This cap closes a household robot's small water tank. Users open it with wet fingers at every filling, and air must get in as the water is used.

The datum is the filler neck's axis at its rim; y points outward, z up, as the robot lies for filling. In use it hangs on a window pane with x upward: the neck then lies level near the tank's lower end, under up to 95 mm of water. The neck's bore opens to 8.8 mm at the rim, is 8.0 mm from 0.5 mm down and narrows to 7.8 mm at 8.9 mm of depth, and its rim is 10.2 mm across.

The neck stands in a well in the cover, 34 mm wide and centred on it, from y -6 outward, with 4 mm corners and its floor at z -4.4. These sizes hold at the floor; the walls lean out 1 degree. The deck round the well is at z 6.2 to 6.7. The cover's flank drops from y 3.8 through y 9.5 at z 0.5 to y 11.1 at its ledge, z -8.4. In plan it is hollow, at about 305 mm radius, narrowest at x -11.

Keep inside y 15. 100,000 a year.

The cap must seal by squeeze and open hundreds of times, so it is one piece of silicone, pressed in a mould. A hollow plug reaches 5.5 mm into the neck. It is 8.4 mm across in a bore of about 8, so its wall gives and grips. A shoulder above it rests on the neck's rim.

The top is 2.4 mm thick and ends less than 1 mm above the deck. From there a 1.2 mm flap wraps over the flank down to the ledge, following its hollow curve, and covers the open side of the well. In plan it fills the well, which soft silicone allows.

A tab 8 mm wide stands about 2.5 mm out of the flap near one end, low down, so that a fingertip can lift that corner first.

Over the neck a 0.6 mm hole lets air in. It widens inward, so that the mould's pin is stout at its root.

On the pane this hole lies under water. The tank takes air nowhere else, so it keeps its water as an upturned bottle does, and air bubbles in as the water is used. But surface tension holds at most about 480 Pa at a 0.6 mm hole (4 x 0.072 / 0.0006), and 3 K of warming adds some 1000 Pa to the shut-in air. So drops will weep out when the tank warms while no water is being used.

The plain hole must therefore become a duckbill valve, moulded in one with the cap: two thin lips inside the hollow plug, pointing into the tank and slit after moulding. Air pushes them open on its way in, and pressure from within shuts them. The tank's outlet must then hold that pressure too, so try a half-full tank on a pane while it warms.

CAD program (CadQuery, mm):

```python
"""Filler cap. A flap that wraps over the shoulder, with a hollow plug for the tank's neck and a tab to lift it by.

Drawn in the robot's own axes: the neck's axis meets its rim, the brief's datum, at (11, 47, 50).
"""

import math
import cadquery as cq

END_X, END_R, WAIST = 72, 68.5, 61.5
LEDGE_Z = 41.6
SHOULDER_Z = 50.5
DECK_Z = 57
CAP_PLAN, CAP_WALL, CAP_FLAP = (-6, 41, 28, 75, 4), 2.4, 1.2  # plans are x and y from, x and y to, corner radius
CAP_ROWS = [(2.1, LEDGE_Z), (3.9, SHOULDER_Z + 0.2), (10.3, DECK_Z + 0.1)]
CAP_VENT = 0.6  # lets air in as the water goes
CAP_TAB, CAP_TAB_Z = (-4, 58, 4, 61, 1.2), (45, 47.5)
NECK_AT, NECK_D, NECK_TOP, PLUG_DEPTH = (11, 47), 8, 50, 5.5


def tan(angle):
    return math.tan(math.radians(angle))


def peanut(inset, z):
    """The waisted outline, drawn in by inset."""
    waist_r = (END_X**2 + WAIST**2 - END_R**2) / (2 * (END_R - WAIST))
    r = END_R - inset
    x, y = END_X - r * END_X / (waist_r + END_R), r * (waist_r + WAIST) / (waist_r + END_R)
    return (
        cq.Workplane(origin=(0, 0, z))
        .moveTo(x, -y)
        .threePointArc((END_X + r, 0), (x, y))
        .threePointArc((0, WAIST - inset), (-x, y))
        .threePointArc((-END_X - r, 0), (-x, -y))
        .threePointArc((0, inset - WAIST), (x, -y))
        .close()
        .val()
    )


def plan(corners, grow, z):
    """A rounded rectangle, grown all round."""
    x0, y0, x1, y1, r = corners
    return (
        cq.Workplane(origin=((x0 + x1) / 2, (y0 + y1) / 2, z))
        .rect(x1 - x0 - 2 * r, y1 - y0 - 2 * r)
        .offset2D(r + grow)
        .val()
    )


def ruled(sections):
    return cq.Workplane(obj=cq.Solid.makeLoft(sections, True))


def drafted(corners, grow, root, tip, draft):
    """An outline drawn from height root to height tip, where it has that growth; it widens toward the root."""
    return ruled([plan(corners, grow + abs(tip - root) * tan(draft), root), plan(corners, grow, tip)])


def inward(rows, wall):
    """Rows of (inset, height), one wall further in."""
    points = [cq.Vector(*p) for p in rows]
    normals = [cq.Vector((b - a).y, -(b - a).x).normalized() for a, b in zip(points, points[1:])]
    return [
        (p + (m + n) * (wall / (1 + m.dot(n)))).toTuple()[:2]
        for p, m, n in zip(points, normals[:1] + normals, normals + normals[-1:])
    ]


top, r, tip = CAP_ROWS[-1][1], NECK_D / 2, NECK_TOP - PLUG_DEPTH
under = inward([(CAP_ROWS[0][0] - 0.2, LEDGE_Z - 1), *CAP_ROWS[1:]], CAP_FLAP)[:2] + [(CAP_ROWS[-1][0] - 0.6, top - CAP_WALL)]

plug = (
    cq.Workplane("XZ", origin=(*NECK_AT, 0))
    .polyline([
        (r - 1.6, top), (r + 1.5, top), (r + 1.5, NECK_TOP), (r + 0.2, NECK_TOP),
        (r + 0.2, tip + 1), (r - 0.5, tip), (r - 1.7, tip),
    ])
    .close()
    .revolve(360, (0, 0), (0, 1))
    .intersect(ruled([peanut(inset + 1, z - 0.5) for inset, z in CAP_ROWS]))
)

vent_depth = CAP_WALL + 0.5
vent = cq.Solid.makeCone(
    CAP_VENT / 2 + vent_depth * tan(10), CAP_VENT / 2, vent_depth, cq.Vector(*NECK_AT, top - vent_depth)
)

result = (
    ruled([peanut(*row) for row in CAP_ROWS])
    .intersect(drafted(CAP_PLAN, -0.1, top + 1, LEDGE_Z - 1, 1))
    .cut(ruled([peanut(*row) for row in under]))
    .union(plug)
    .union(drafted(CAP_TAB, 0, *CAP_TAB_Z, 3))
    .cut(cq.Workplane(obj=vent))
)
```
